The drive wheel of a link conveyor has two toothed discs that must turn as one. A core is needed between them. Torque enters at the rear end; up to 75 N m has to reach the front disc, reversing at every index.

Datum: the middle plane and the wheel's axis.

- Disc inner faces at ±24 mm; discs 9.6 mm thick, bore 40 H7.
- Outside each disc sits an end cap, also bored 40 H7, from 33.6 to 40 mm. Disc and cap must be centred together.
- Six M8 × 30 screws a side on a 60 mm circle, the first at 90 degrees; their tips reach 12 mm from the middle.
- One 8 mm dowel a side, on radius 30 at 0 degrees, reaching in to 10 mm from the middle. The teeth of both discs must line up.
- Rollers pass outside radius 100.
- Oil mist, dry hall. Yearly need: 60.

Concentric diameters with square faces make this a turned part. Quenched and tempered 42CrMo4 gives strong threads for screws whose clamping carries a reversing torque.

The body is 84 mm in diameter and 48 long. That puts the full screw circle on solid metal, with 8 mm outside each thread. From both ends a 39.97 mm pilot reaches out to 39 mm: 9.6 mm of it lies in the disc and 5.4 mm, chamfer included, in the cap, so both sit on one diameter.

The M8 threads are 15 mm deep and the screws use 12. With 15 kN a screw and a friction of 0.12, six of them hold 324 N m on one face, over four times what the front disc needs.

The dowel hole is reamed to 7.98 mm right through in one pass. Both dowels then lie on one line, and so do the teeth.

The part in OpenSCAD (millimetres):

```openscad
// Hub drum.

$fn = 96;

DISC_Y = 24;
EDGE = 0.5; // lead-in and edge chamfer
HUB_PCD = 60;
HUB_SCREWS = 6;
HUB_SCREW = 8;
PILOT_D = 39.97;
PILOT_Y = 39;
DRUM_D = 84;
DRUM_THREAD_DEPTH = 15;
HUB_DOWEL_SEAT = 7.98;
THREAD_PITCH = [[4, 0.7], [5, 0.8], [6, 1], [8, 1.25], [10, 1.5], [12, 1.75]];
DRILL_POINT = 140;
eps = 0.01;

// A blind thread's core hole goes two pitches further.
function drill_depth(size, depth) = depth + 2 * lookup(size, THREAD_PITCH);

// The room of a blind thread under z = 0, drawn at its major diameter down to the drill's point.
module tapped_hole(size, depth) {
    bottom = -drill_depth(size, depth);
    rotate_extrude()
        polygon([
            [0, bottom - size / 2 / tan(DRILL_POINT / 2)],
            [size / 2, bottom],
            [size / 2, eps],
            [0, eps]
        ]);
}

module pilot() {
    hull() {
        cylinder(d = PILOT_D, h = 2 * (PILOT_Y - EDGE), center = true);
        cylinder(d = PILOT_D - 2 * EDGE, h = 2 * PILOT_Y, center = true);
    }
}

difference() {
    union() {
        pilot();
        cylinder(d = DRUM_D, h = 2 * DISC_Y, center = true);
    }
    for (side = [0, 180], i = [0 : HUB_SCREWS - 1])
        rotate([side, 0, 0])
            rotate([0, 0, 90 + i * 360 / HUB_SCREWS])
                translate([HUB_PCD / 2, 0, DISC_Y])
                    tapped_hole(HUB_SCREW, DRUM_THREAD_DEPTH);
    translate([HUB_PCD / 2, 0, 0])
        cylinder(d = HUB_DOWEL_SEAT, h = 2 * (DISC_Y + eps), center = true);
}
```
